The frame of a wheeled robot bench needs members across its width, under the floor, the top and the robot. One piece should serve all seven places in a bench, and there are two benches in a workstation: 560 a year.

- It fits square between two posts or two long rails, 50 mm high, whose inner faces are 700 mm apart. In four of the seven places it stands 11 or 21 mm higher than the long rails.
- Worst place: two of them, 300 mm apart, carry the robot's plate. The plate is 300 mm wide and lies on the middle of the span.
- The robot and its load weigh 28 kg together and stand 125 mm behind the front one. The robot's shoulder gives a peak of 217 N·m that tips the plate from one rail to the other.
- Sag shifts the tool, so it should stay within a few tenths of a millimetre.
- The finished frame is powder-coated in an oven and stands in a dry classroom.

The tipping moment sets the load: 217 N·m over 300 mm is 720 N on one rail, and the front one's share of the weight adds 160 N. Call it 880 N.

I take square tube, 50 x 50 x 2 mm in S235, sawn to 700 mm. Its ends butt against the long rails or posts and are welded there. The plate brings the load in at its edges, 200 mm from each end, so the rail sees 440 × 200 = 88 N·m. That is 15 MPa and 0.16 mm of sag, even if the welded ends are taken as hinges. Stiffness decides here, not strength.

Where the tube lies level with its neighbours, its ends close when it is welded in. A 4.5 mm hole in one side, 130 mm from the end, lets hot air out during welding and in the oven. There are no other holes, so the same piece fits every place.

The part in CadQuery (millimetres):

```python
"""Cross rail."""

import cadquery as cq

BENCH_W = 800
TUBE = 50
TUBE_WALL = 2
TUBE_R = 3
OPENING = BENCH_W - 2 * TUBE


def tube(length, height=TUBE):
    """Square tube."""
    bar = cq.Workplane("XY").box(length, TUBE, height).edges("|X").fillet(TUBE_R)
    inside = (
        cq.Workplane("XY")
        .box(length, TUBE - 2 * TUBE_WALL, height - 2 * TUBE_WALL)
        .edges("|X")
        .fillet(TUBE_R - TUBE_WALL)
    )
    vent = (
        cq.Workplane("XZ", origin=(length / 2 - 130, TUBE / 2, 0))
        .circle(4.5 / 2)
        .extrude(TUBE_WALL)
    )  # vent for welding
    return bar.cut(inside).cut(vent)


def make_cross_rail():
    return tube(OPENING)


result = make_cross_rail()
```
